A toy robot's torso snaps onto a peg on its base, turns there and pulls off again. This part is the catch inside the torso. Heights are from the torso's underside.

- Peg, stiff and fixed: 13 across, 7.4 high. From 2.8 to 4.4 it has an octagonal neck 11.8 across flats; above that, a bead with a 40 degree underside and a 30 degree nose.
- Torso: two halves that close round the part from front and back; x runs across. The hole in its 1.5 mm bottom is 18.2 across. Ribs at x = ±11 leave a slot 1.6 high above the bottom and 13.2 deep.
- Room above height 8: 12.5 from the axis, up to height 35.
- It should click every 45 degrees and let go at 15 to 30 N, many times over.
- Nothing springy may stand bare when the toy is apart.
- 60,000 a year, without unscrewing cores.

The peg is stiff, so all the spring has to be here. Acetal suits it: it springs back, and it slides well on the peg.

Two tongues hang down in the tube's wall, with their barbs near the mouth and their roots at 16.5 mm. The barbs rest 11.8 mm apart, just touching the flats, so they are unloaded between clicks. Passing the bead bends each by 0.6 mm. With 12.3 mm of length and 2.3 mm of thickness, that is 3 × 2.3 × 0.6 / (2 × 12.3²) = 1.4 % strain, which acetal takes repeatedly. I estimate 22 N to pull off; samples must confirm it.

Above the roots the tube grows to 20 mm, a closed ring that ties them together. A flange 26 by 13 by 1.4 mm drops into the ribs' slots, and its flat sides stop it turning. I mould it with the axis in the parting: the two mould halves cut the tongues free, and two slides meet at the barbs.

The part in FreeCAD (millimetres):

```python
"""Waist socket."""

import FreeCAD as App
import Part
from FreeCAD import Vector
from math import radians, sqrt, tan

skin = 1.5
fine_draft = 0.7  # degrees, in the bore, on the tongues' slots and on the flange
lead_in = 0.4
mount_d = 16
trap_play, trap_flange = 0.1, 1.4  # on each side of a trapped piece, and the thickness of its flanges
tongue_width = 6
tongue_slot = 1
peg_d = 13
peg_height = 7.4
peg_neck = (2.8, 4.4)
peg_flats = 11.8
peg_ramp = 40
waist_socket_d, waist_socket_height, waist_play = 18, 20.5, 0.2
waist_collar_d = 20  # the ring that joins its tongues' roots
catch_tip, catch_root = 3, 16.5  # the socket's two barbed tongues
waist_flange = (26, 13)


def slope(angle):
    return tan(radians(angle))


def turned(points):
    """A body of revolution about Z through points (radius, z)."""
    profile = Part.makePolygon([Vector(r, 0, z) for r, z in points + points[:1]])
    return Part.Face(profile).revolve(Vector(0, 0, 0), Vector(0, 0, 1), 360)


def rounded_wire(points):
    """A closed wire of lines and arcs in turn; points: start and end of a line, middle of the next arc, and so on."""
    edges = []
    for i in range(0, len(points), 3):
        start, end, middle = points[i:i + 3]
        edges.append(Part.LineSegment(start, end).toShape())
        edges.append(Part.Arc(end, middle, points[(i + 3) % len(points)]).toShape())
    return Part.Wire(edges)


def seam_flange(width, depth, thickness):
    """A flat flange across the seam, which thins toward front and back."""
    less = depth * slope(fine_draft)
    sections = []
    for y, shrink in ((-depth / 2, less), (0, 0), (depth / 2, less)):
        x, z = (width - shrink) / 2, (thickness - shrink) / 2
        sections.append(Part.makePolygon([Vector(-x, y, -z), Vector(x, y, -z), Vector(x, y, z), Vector(-x, y, z), Vector(-x, y, -z)]))
    return Part.makeLoft(sections, True, True)


def tongue_slots(tip, root):
    """The U-shaped slots that free two tongues, on +Y and -Y of a tube, between two heights."""
    side, radius = (tongue_width + tongue_slot) / 2, 1.2
    bottom, top = tip - tongue_slot / 2, root - tongue_slot / 2
    cx, cz = side - radius, bottom + radius  # centres of the U's corners
    sections = []
    for y in (-mount_d, 0, mount_d):
        half = tongue_slot / 2 + abs(y) * slope(fine_draft)
        far, near = radius + half, radius - half
        far_mid, near_mid = far * sqrt(0.5), near * sqrt(0.5)
        points = [
            (-side - half, top), (-side - half, cz), (-cx - far_mid, cz - far_mid),
            (-cx, cz - far), (cx, cz - far), (cx + far_mid, cz - far_mid),
            (side + half, cz), (side + half, top), (side, top + half),
            (side - half, top), (side - half, cz), (cx + near_mid, cz - near_mid),
            (cx, cz - near), (-cx, cz - near), (-cx - near_mid, cz - near_mid),
            (-side + half, cz), (-side + half, top), (-side, top + half),
        ]
        sections.append(rounded_wire([Vector(x, y, z) for x, z in points]))
    return Part.makeLoft(sections, True, True)


def tongue_room(width, back, z0, z1):
    """What gives a pair of tongues their flat backs, so far from the axis at z0; it widens toward z1."""
    radius = 0.7
    sections = []
    for z in (z0, z1):
        more = abs(z - z0) * slope(fine_draft)
        x, y = width / 2 + more, back + more
        cx, cy, mid = x - radius, y - radius, radius * sqrt(0.5)
        points = [
            (-cx, -y), (cx, -y), (cx + mid, -cy - mid),
            (x, -cy), (x, cy), (cx + mid, cy + mid),
            (cx, y), (-cx, y), (-cx - mid, cy + mid),
            (-x, cy), (-x, -cy), (-cx - mid, -cy - mid),
        ]
        sections.append(rounded_wire([Vector(px, py, z) for px, py in points]))
    return Part.makeLoft(sections, True, True)


catch_back = (peg_d + waist_play) / 2 + 0.1
barb_crest = (peg_neck[1] - 0.4, peg_neck[1])
waist_flange_z = skin + trap_play + trap_flange / 2


def waist_bore():
    """The hole through the waist's socket; it widens both ways from the barbs."""
    hole, top, middle = (peg_d + waist_play) / 2, waist_socket_height + 1, sum(barb_crest) / 2
    bore = turned([(0, -1), (hole + lead_in + 1, -1), (hole, lead_in), (hole, peg_height), (hole + (top - peg_height) * slope(fine_draft), top), (0, top)])
    bore.rotate(Vector(0, 0, 0), Vector(0, 0, 1), 66)  # its seam falls within the tongues' room
    return bore.multiFuse([tongue_room(tongue_width + 0.6, catch_back, middle, end) for end in (-1, top)])


outer, collar, crest, foot = waist_socket_d / 2, waist_collar_d / 2, peg_flats / 2, catch_back + 0.3

barb_side = (tongue_width + tongue_slot) / 2
barb_points = [(crest, barb_crest[0]), (foot, catch_tip - 0.4), (foot, barb_crest[1] + (foot - crest) / slope(peg_ramp)), (crest, barb_crest[1])]
barb_profile = Part.makePolygon([Vector(-barb_side, y, z) for y, z in barb_points + barb_points[:1]])
barb = Part.Face(barb_profile).extrude(Vector(2 * barb_side, 0, 0))
barbs = [barb, barb.mirror(Vector(0, 0, 0), Vector(0, 1, 0))]

socket = turned([(0, 0), (outer, 0), (outer, catch_root - 1.5), (collar, catch_root + 0.5), (collar, waist_socket_height), (0, waist_socket_height)])
rims = [e for e in socket.Edges if isinstance(e.Curve, Part.Circle) and round(e.Curve.Center.z, 3) in (0, waist_socket_height)]
socket = socket.makeFillet(lead_in, rims)
socket = socket.fuse(seam_flange(*waist_flange, trap_flange).translated(Vector(0, 0, waist_flange_z)))
socket = socket.cut(waist_bore())
socket = socket.multiFuse(barbs)
socket = socket.cut(tongue_slots(catch_tip, catch_root))

result = socket.removeSplitter()
Part.show(result)
```
